Seal the connector panel on the front of a robot's foot against dust and splashing water. The panel is a flat aluminium plate, 170 mm wide, 103 high and 5 thick, with 4 mm corners. Measure from the middle of its bottom edge. The opening in the foot behind it runs ±68 mm across and from 17 to 89 up, with 10 mm corners. Four M4 screws clamp the panel at (±77, 9) and (±77, 95). The faces are milled or flat sheet, and the gap between them should be 0.8 mm, though nothing but the gasket holds them apart. The panel comes off now and then to change a battery, so the seal has to survive being clamped again. Oil mist is possible, 0 to 40 °C. We need 300 a year and won't buy a cutting tool.

Flat faces and an even gap call for a flat gasket. NBR stands oil mist and recovers after the panel has been off. A 1 mm sheet of solid rubber in the 0.8 mm gap would be squeezed by 20%, but it wouldn't seal all round. Even if the rubber slid freely, that squeeze takes about 0.9 MPa, or 24 N on each mm along the top and bottom bands together. A plain plate of the panel's size, resting on screws 154 mm apart, would bow by over 2 mm under that load, and 0.2 mm is enough for the middle to lose its squeeze.

So the gasket is soft closed-cell NBR sponge, 1.5 mm thick. The gap squeezes that by 47% at about 0.1 MPa, and the panel, reckoned in the same way, bows by less than 0.3 mm, which leaves the middle squeezed by over 25%. To set the gap, the panel's designer is asked to have an M4 washer, 9 mm across and 0.8 thick, glued to the panel's back round each screw hole. The gasket's own four holes are 9.5 mm, to go round these washers. The sponge is cut by water jet, as many such sponges hold PVC, which gives off acid fumes under a laser; no cutting tool is needed.

The outline stays 0.3 mm inside the panel's edge, so the rubber doesn't show or get pinched. The window is 138 × 76 mm with 10 mm corners. It lies 1 mm outside the foot's opening at the sides and bottom and 3 mm at the top, so no rubber hangs into the opening when the panel is drawn out. The remaining band is 15.7 mm wide at the sides and bottom and 10.7 at the top. It runs all round the four 9.5 mm screw holes, with at least 7 mm of sponge between them and the window, which also keeps the gasket in place while the panel is offered up.

The model, in CadQuery:

```python
"""Panel gasket, flat on z = 0. x runs across the panel and y up it; the middle of the panel's bottom edge is at (0, 5)."""

import cadquery as cq

SPONGE, WASHER_HOLE = 1.5, 9.5  # the panel's gasket is soft sponge; in each of its holes lies an M4 washer, 9 across and 0.8 thick, that sets the gap


def grid(half_u, half_v, centre=(0, 0)):
    return [(centre[0] + a * half_u, centre[1] + b * half_v) for a, b in ((1, 1), (-1, 1), (-1, -1), (1, -1))]


def oblong(u0, u1, v0, v1, r):
    """A rounded rectangle, as thick as the sponge."""
    return (
        cq.Workplane("XY")
        .center((u0 + u1) / 2, (v0 + v1) / 2)
        .rect(u1 - u0, v1 - v0)
        .extrude(SPONGE)
        .edges("|Z")
        .fillet(r)
    )


PANEL_SCREWS = grid(77, 43, (0, 57))
INSET = 0.3  # from the panel's edge

rim = oblong(-85 + INSET, 85 - INSET, 5 + INSET, 108 - INSET, 4 - INSET)
window = oblong(-69, 69, 21, 97, 10)
holes = cq.Workplane("XY").pushPoints(PANEL_SCREWS).circle(WASHER_HOLE / 2).extrude(SPONGE)

result = rim.cut(window).cut(holes)
```
